A 6.35 mm roller chain links two 16-tooth sprockets, 113.8 mm apart, inside a closed gearbox, and needs up to 2 mm of slack taken out. The chain's middle runs 7 mm from the inner face of a 10 mm wall. In that wall a slot square to the chain, 5.5 mm wide, lets an M5 screw move 6 mm, from 9.7 to 3.7 mm inside the pitch line of the run to be tightened. Along the run, the slot is 38.9 mm from one sprocket's axis and 74.9 mm from the other's. The fitter must set and lock the part from outside with one key, and no dust may enter by the slot. The chain creeps at under 10 mm/s and presses with up to about 120 N. We build 300 a year.

At this speed the chain can slide, so a plain disc does and needs no bearing. Brass runs well against the steel chain, and C360 turns and taps quickly.

The M5 thread goes right through the middle. The outside screw pulls the disc's flat face against the wall, so the same key slides it along the slot and clamps it there.

The diameter of 24 mm does two jobs. It bends the run outward by about 5 mm at one end of the slot and 11 mm at the other, which takes up some 0.5 to 2.4 mm of chain. It also covers the slot at both ends: the slot's far edge is 8.75 mm from the screw, and the disc's radius is 12 mm.

At 11 mm wide it reaches across the whole chain. Both rims have 0.5 mm chamfers. It is turned and tapped in one chucking, then faced.

The part in FreeCAD (millimetres):

```python
"""Chain tensioner. A disc under the chain's outer run. From outside, the key slides its screw along the wall's slot and clamps it there; the disc always covers the slot."""

import FreeCAD as App
import Part
from FreeCAD import Vector

TENSIONER_D = 24
TENSIONER_W = 11

tensioner = Part.makeCylinder(TENSIONER_D / 2, TENSIONER_W)
rims = [e for e in tensioner.Edges if isinstance(e.Curve, Part.Circle)]
tensioner = tensioner.makeChamfer(0.5, rims)
tensioner = tensioner.cut(Part.makeCylinder(2.5, TENSIONER_W + 2, Vector(0, 0, -1)))

result = tensioner
Part.show(result)
```
